Needed: one support a year for the nut end of a hinge bolt, on which a guide robot's cane swings down for storage.

Measure from the inner face towards the cane (x = 0), the mounting surface (z = 0) and the cane's axis (y = 0, forward positive), in mm.

- M6 hinge bolt at y −10, z 17. It has little room for play.
- Washers of 18 diameter press on both faces with about 450 N, to give the hinge friction. They need flat metal.
- The hinge bolt brings up to 150 N in any direction across its axis.
- Two M6 bolts hold the support down at x 11.4, y ±24.
- A deck opening limits it to x 22.9, and to y 32.5 forward.
- Indoor use, handled often.

The washers decide the leg. Their lower edge lies at z = 8 mm, so the bend has to be finished below that. In 3 mm sheet with a 3 mm inside radius it ends at z = 6 mm, and both faces are flat where the washers press. Their upper edge is at 26 mm, and the leg stops at 28 mm.

A single bend in aluminium 5052-H32 gives leg and foot from one laser-cut blank. The foot is 62 mm long, which puts 7 mm beyond each bolt's centre, and reaches to x = 21.4 mm, inside the deck opening.

The pivot hole is 6.2 mm, tighter than the 6.6 mm holes in the foot, because it guides the hinge while the foot only needs to line up. All three are drilled after bending. Exposed corners are rounded to 6 mm.

CAD program (CadQuery, mm):

```python
"""Cane bracket. The fork's right side; its y points forward."""

import cadquery as cq

BRACKET_T = 3
CLEAR = {2: 2.4, 3: 3.4, 4: 4.5, 6: 6.6}  # clearance holes, by thread
WASHER_T = {3: 0.8, 4: 1, 6: 1.6}
CASTOR_HOLES = 48
TAIL_PLATE_L = 62
PIVOT_Y, PIVOT_Z, PIVOT_HOLE = 10, 17, 6.2  # behind the axis, so that the upright cane leans on its stop
SOCKET_W = 22
CANE_BRACKET_H, CANE_BRACKET_END, CANE_BRACKET_R = 28, 34, 6
CANE_BRACKET_X = SOCKET_W / 2 + WASHER_T[6]


def fork_side(height):
    """One side of the hinge's fork: its foot lies on z = 0 and its leg's inner face on x = 0."""
    t, foot = BRACKET_T, CANE_BRACKET_END - CANE_BRACKET_X
    return (
        cq.Workplane("XZ")
        .moveTo(foot, 0)
        .lineTo(2 * t, 0)
        .tangentArcPoint((0, 2 * t), relative=False)
        .lineTo(0, height)
        .lineTo(t, height)
        .lineTo(t, 2 * t)
        .tangentArcPoint((2 * t, t), relative=False)
        .lineTo(foot, t)
        .close()
        .extrude(TAIL_PLATE_L / 2, both=True)
        .edges("|Z and >X")
        .fillet(CANE_BRACKET_R)
        .copyWorkplane(cq.Workplane("XY", origin=(CASTOR_HOLES / 2 - CANE_BRACKET_X, 0, 0)))
        .pushPoints([(0, -CASTOR_HOLES / 2), (0, CASTOR_HOLES / 2)])
        .circle(CLEAR[6] / 2)
        .cutBlind(t)
    )


bracket = (
    fork_side(CANE_BRACKET_H)
    .edges("|X and >Z")
    .fillet(CANE_BRACKET_R)
    .copyWorkplane(cq.Workplane("YZ"))
    .moveTo(-PIVOT_Y, PIVOT_Z)
    .circle(PIVOT_HOLE / 2)
    .cutBlind(BRACKET_T)
)

result = bracket
```
